- Turns a lift chain over the top of a cylinder in a stacker's mast.
- Datum: the chain's mid-plane, on the axle.
- Leaf chain, 20 wide and 12 thick. Its two runs are 90 apart between centrelines.
- Two sealed 6305 bearings side by side, 25 x 62 x 17, centred on the datum. They stay on the axle while the sheave turns, so the outer rings must be tight. A DIN 472 circlip, 62 x 2, holds them.
- The axle is 32 across just inside the bearings, and steps up to 40 at 24 from the datum.
- A chain guard passes 54 from the axis.
- Pull: 8.1 kN in each run, 16.2 kN together.
- 240 a year, greased chain, indoors.

The runs are 90 apart and the chain is 12 thick, so the tread is 78 across. The bearings' seat takes 62 out of it and leaves an 8 mm wall under the chain. The plates' edges bear on that tread, so I choose 42CrMo4 for wear.

The groove is 26 wide, which leaves the 20 wide chain 3 at each side. The rims stand at 96, which is 9 above the tread and 6 under the guard.

The width is 44. The bearings take 34 of it. A 5 mm shoulder on the crosshead side and a circlip groove with its lip on the other fill the rest. The shoulder's bore is 55: it touches only the outer ring and clears the 32 axle. The inner face is 22 from the datum, 2 off the axle's step.

The seat is turned to N7, as the outer rings rotate under load. Tread and seat are cut in one chucking, so the chain runs true.

The model, in FreeCAD:

```python
"""Sheave. z runs outward along the axle; the datum, the chain's mid-plane, is at z = 92, and the crosshead that carries the axle is toward z = 0."""

import FreeCAD as App
import Part
from FreeCAD import Vector

BEARINGS = {"6204": (20, 28.6, 47, 14), "6305": (25, 36.6, 62, 17)}  # bore, inner ring, outside, width
CHAIN_Y = 92
CHAIN_R = 45
CHAIN_D = 12
SHEAVE_D, SHEAVE_Y = 96, (CHAIN_Y - 22, CHAIN_Y + 22)


def about(size, centre=0):
    return centre - size / 2, centre + size / 2


def chamfered(section):
    """A turned section (diameter, z) or (diameter, z, chamfer) as plain (radius, z) corners."""
    corners, out = [Vector(p[0] / 2, 0, p[1]) for p in section], []
    for k, (p, here) in enumerate(zip(section, corners)):
        near = (corners[k - 1], corners[(k + 1) % len(corners)])
        out += [here + (n - here).normalize() * p[2] for n in near] if len(p) > 2 else [here]
    return out


def half_section(section):
    points = chamfered(section)
    return Part.Face(Part.makePolygon(points + points[:1]))


def groove(d, floor, z0, z1):
    return [(d, z0), (floor, z0), (floor, z1), (d, z1)]


SHEAVE_SEAT, SHEAVE_BEARING_W = BEARINGS["6305"][2:]
SEAT_Y = about(2 * SHEAVE_BEARING_W, CHAIN_Y)
TREAD_D = 2 * CHAIN_R - CHAIN_D
SHEAVE_FIT, SHEAVE_SHOULDER, BORE_GROOVE = SHEAVE_SEAT - 0.024, 55, 65  # N7, as the outer rings turn under load
SHEAVE_SECTION = [(SHEAVE_SHOULDER, SHEAVE_Y[0], 1), (SHEAVE_D, SHEAVE_Y[0], 0.5), *groove(SHEAVE_D, TREAD_D, *about(26, CHAIN_Y)), (SHEAVE_D, SHEAVE_Y[1], 1),
                  (SHEAVE_FIT, SHEAVE_Y[1], 0.5), *groove(SHEAVE_FIT, BORE_GROOVE, SEAT_Y[1] + 2.15, SEAT_Y[1]), (SHEAVE_FIT, SEAT_Y[0]), (SHEAVE_SHOULDER, SEAT_Y[0])]  # groove to DIN 472

sheave = half_section(SHEAVE_SECTION).revolve(Vector(0, 0, 0), Vector(0, 0, 1), 360)

result = sheave
Part.show(result)
```
